Nine identical rails run from front to back in the permanent cabinet frame of a tube furnace, five at floor level and four under the deck. Each fills the 410 mm between frame members of 35 mm square section.

Positions count rearward from the rail's middle. The deck rails hold things on their undersides: a cable clip at −65 mm, the switchgear plate or another clip at 77 mm, and a wiring bar at 176 mm. Nobody can reach inside the rail.

Three floor rails also hold the front end of a rear castor's plate, at 155 mm. With the 230 kg machine about to tip, one foot may carry 1.13 kN, 94 mm behind the frame. The plate reaches 85 mm under the frame, so it pulls the rail down with 1.13 × 94 / 85 = 1.25 kN. Yearly need: 360.

One part has to serve at both levels, so every rail is 410 mm of 35 × 35 × 2 mm S235 tube, sawn, drilled in one jig and MIG welded.

Three 3.8 mm holes go through one wall only, at −65, 77 and 176 mm. They are pilots for 4.8 mm tapping screws, which cut their own thread from outside and need no nut in the closed tube. The neighbouring members shut both ends, so the same holes vent the rail while it is welded. Under the deck they face down. At floor level they face sideways and only vent.

The castor plate pulls 50 mm from the rail's end. Taken as a simple beam, the rail sees 1250 × 50 × 360 / 410 = 55 N m. Over 2.63 cm³ that is 21 MPa, far below the 235 MPa at which S235 yields.

CAD program (build123d, mm):

```python
"""Cross rail, drawn along z about its middle: +z is rearward, and the holes are in the +x wall."""

from build123d import *

CABINET_W = 480
BOX, BOX_WALL, BOX_R = 35, 2, 3  # square tube
BOX_VENT = 3.8  # weld vent, and pilot for a 4.8 tapping screw
END_OPENING = CABINET_W - 2 * BOX
MOUNT_SCREW_Y = 77
SWITCH_CLIPS = (-65, MOUNT_SCREW_Y)
TIE_BAR_Y = 176
RAIL_PILOTS = (*SWITCH_CLIPS, TIE_BAR_Y)


def drill(spots, d, depth, plane=Plane.XY):
    """Round holes at spots of a plane, reaching depth to both sides of it."""
    with Locations(*[plane.location * Pos(*spot) for spot in spots]):
        Cylinder(d / 2, 2 * depth, mode=Mode.SUBTRACT)


length = END_OPENING
holes = [(0, y) for y in RAIL_PILOTS]
d = BOX_VENT

with BuildPart() as tube:
    with BuildSketch():
        RectangleRounded(BOX, BOX, BOX_R)
        RectangleRounded(BOX - 2 * BOX_WALL, BOX - 2 * BOX_WALL, BOX_R - BOX_WALL, mode=Mode.SUBTRACT)
    extrude(amount=length / 2, both=True)
    drill(holes or [(0, 0)], d, 2 * BOX_WALL, Plane.YZ.offset(BOX / 2))

result = tube.part
```
